- Brings liquid to a spinning disc below a small sealed motor on a spraying drone, and lets it out evenly round the spindle.
- Datum: lower rim of the motor's holder, which is 54 mm across; z up.
- The motor is 36 mm in diameter and its nose stands 6 mm below the rim. Its stainless face may be wetted and should be cooled.
- Its 8 mm spindle runs down the middle. The disc's hub starts at z = −27.
- Sealing: an O-ring 36 × 2 on the motor's nose.
- Supply: a check valve with an M10 × 1 thread, 8 mm long, from one side at z = −14, its shoulder 25 mm from the axis.
- Three 3.5 × 32 tapping screws, evenly spaced on a 23 mm radius with one opposite the valve, go 8 mm into the holder.
- 6 L/min of fertiliser or pesticide; 480 a year.

Everything here is concentric except the inlet and the screws, so the ring is turned from acetal, which withstands the liquids and holds a thread. It is 54 mm across and 24 mm high, so 32 mm screws reach 8 mm into the holder.

A 36.1 mm recess centres it on the motor's nose. Around its mouth a 39.2 mm gland squeezes the 2 mm O-ring to 1.6 mm.

Below the motor's face lies a gallery of 26 mm diameter and 15 mm depth. It fills with liquid, cools the face and evens out the flow from the single inlet. The liquid leaves through an 11 mm hole round the 8 mm spindle. That gap has 45 mm², so 6 L/min passes at 2.2 m/s.

One side is milled flat, 25 mm from the axis, as a seat for the valve. Behind it 12 mm of wall carries the thread.

The model, in build123d:

```python
"""Feed ring. The liquid fills a gallery under the motor's face, which it cools, and leaves all round the spindle onto the disc's hub."""

import math
from build123d import *

X = Vector(1, 0, 0)
Z = Vector(0, 0, 1)


def polar(radius, angle, centre=(0, 0)):
    return centre[0] + radius * math.cos(math.radians(angle)), centre[1] + radius * math.sin(math.radians(angle))


def circle_of(radius, count, first=0):
    return [polar(radius, first + 360 * k / count) for k in range(count)]


TAPPING_CLEAR = 3.9
LEAD_IN = 0.5
CUP_D = 54
NOZZLE_MOTOR = (36, 38)
MOTOR_NOSE = 6
VALVE_THREAD_D = 10  # M10 x 1
FEED_Z = -14
FEED_FACE = 25
RING_H, RING_FLOOR, GALLERY_D, RING_OUTLET, RING_GLAND = 24, 3, 26, 11, (39.2, 2.6)  # the gland of an O-ring 36 x 2
RING_SCREWS = circle_of(23, 3)


def outline(points):
    """A face through (x, y) or (x, y, corner radius)."""
    spots, runs = [Vector(p[0], p[1]) for p in points], []
    for k, p in enumerate(points):
        at = spots[k]
        if len(p) > 2 and p[2]:
            a, b = (spots[k - 1] - at).normalized(), (spots[(k + 1) % len(spots)] - at).normalized()
            half = math.radians(a.get_angle(b)) / 2
            reach = p[2] / math.tan(half)
            runs.append([at + a * reach, at + (a + b).normalized() * (p[2] / math.sin(half) - p[2]), at + b * reach])
        else:
            runs.append([at])
    edges = []
    for run, after in zip(runs, runs[1:] + runs[:1]):
        if len(run) == 3:
            edges.append(Edge.make_three_point_arc(*run))
        if (after[0] - run[-1]).length > 1e-6:
            edges.append(Edge.make_line(run[-1], after[0]))
    face = Face(Wire(edges))
    return face if face.normal_at().Z > 0 else -face


def turned(profile, at=Location(), mode=Mode.ADD):
    """Revolves (radius, z) points about z."""
    add(at * Solid.revolve(Plane.XZ * outline(profile), 360, Axis.Z), mode=mode)


def rods(d, length, spots, along=Z, mode=Mode.ADD):
    with Locations(*[Plane(spot, z_dir=along) for spot in spots]):
        Cylinder(d / 2, length, align=(Align.CENTER, Align.CENTER, Align.MIN), mode=mode)


def holes(d, depth, spots, along=-Z):
    rods(d, depth, spots, along, Mode.SUBTRACT)


ACROSS = Plane.YZ  # square to x, like the valve's seat


def chamfered(profile, *where):
    """Puts a lead-in on the numbered corners of a turned profile."""
    out = []
    for k, p in enumerate(profile):
        near = (profile[k - 1], profile[(k + 1) % len(profile)]) if k in where else ()
        out += [tuple(a + (b - a) * LEAD_IN / math.dist(p, q) for a, b in zip(p, q)) for q in near] or [p]
    return out


RING_PILOT = NOZZLE_MOTOR[0] + 0.1
RING_PROFILE = chamfered([
    (RING_OUTLET / 2, -RING_H), (CUP_D / 2, -RING_H), (CUP_D / 2, 0), (RING_GLAND[0] / 2, 0), (RING_GLAND[0] / 2, -RING_GLAND[1]), (RING_PILOT / 2, -RING_GLAND[1]),
    (RING_PILOT / 2, -MOTOR_NOSE), (GALLERY_D / 2, -MOTOR_NOSE), (GALLERY_D / 2, RING_FLOOR - RING_H), (RING_OUTLET / 2, RING_FLOOR - RING_H)], 1, 2, 3)

with BuildPart() as ring:
    turned(RING_PROFILE)
    split(bisect_by=ACROSS.offset(-FEED_FACE))
    holes(VALVE_THREAD_D, FEED_FACE, [(-FEED_FACE, 0, FEED_Z)], X)
    holes(TAPPING_CLEAR, RING_H, RING_SCREWS)

result = ring.part
```
